The operator sets the lathe's feed box from a table that lists 15 sets of change gears against nine lever settings. We need the part that carries this table on the box's front cover.

The cover is a flat, painted iron face that leans back 6 degrees. Measured along the face from its lower left corner, the free field runs from 230 to 390 mm across and from 108 to 318 mm up. An oil sight glass lies below the field, a raised housing to its right, and a screw head at its upper left. All three must stay uncovered.

The part carries no load. It meets oily hands, coolant and a daily wipe with a rag, and it has to stay on an oil-filled box without opening a leak. We build 120 lathes a year, with one table on each.

The table sets the size. Fifteen gear sets and a heading make 16 rows; nine settings and a column for the gears make 10 columns. A plate of 106 x 176 mm gives each row 11 mm and each column 10.6 mm. It fits the 160 x 210 mm field with room on every side, so glass, housing and screw stay clear.

It is 1 mm aluminium 5052-H32. With no load to carry, it only has to lie flat on the cover. Anodising protects the metal from coolant and rubbing, but print laid on top would wear off under the rag. The table is therefore printed into the open anodic layer, which is then sealed. Print has no shape, so the model shows the plate alone; the table goes to the printer with it, as artwork in these 16 rows and 10 columns. This artwork is still to be drawn before the plate can be made.

There are no holes. The plate is glued on, so the cover of the oil-filled box needs no drilling for it. The corners have a radius of 3 mm, so that a rag does not catch on them.

The outline is laser-cut from sheet, which needs no tool for 120 plates a year.

The model, in FreeCAD:

```python
"""Feed plate.

The origin is the middle of its back, 316 mm across and 217 mm up the face
from the cover's lower left corner; x runs across the cover and y up it.
The table is printed into the front, at z = 1, before the anodic layer is sealed.
"""

import FreeCAD as App
import Part
from FreeCAD import Vector


def block(x0, x1, y0, y1, z0, z1, r=0):
    """A block whose edges along Z have the radius r."""
    box = Part.makeBox(x1 - x0, y1 - y0, z1 - z0, Vector(x0, y0, z0))
    if not r:
        return box
    upright = [e for e in box.Edges if e.BoundBox.ZLength > (z1 - z0) / 2]
    return box.makeFillet(r, upright)


result = block(-53, 53, -88, 88, 0, 1, r=3)
Part.show(result)
```
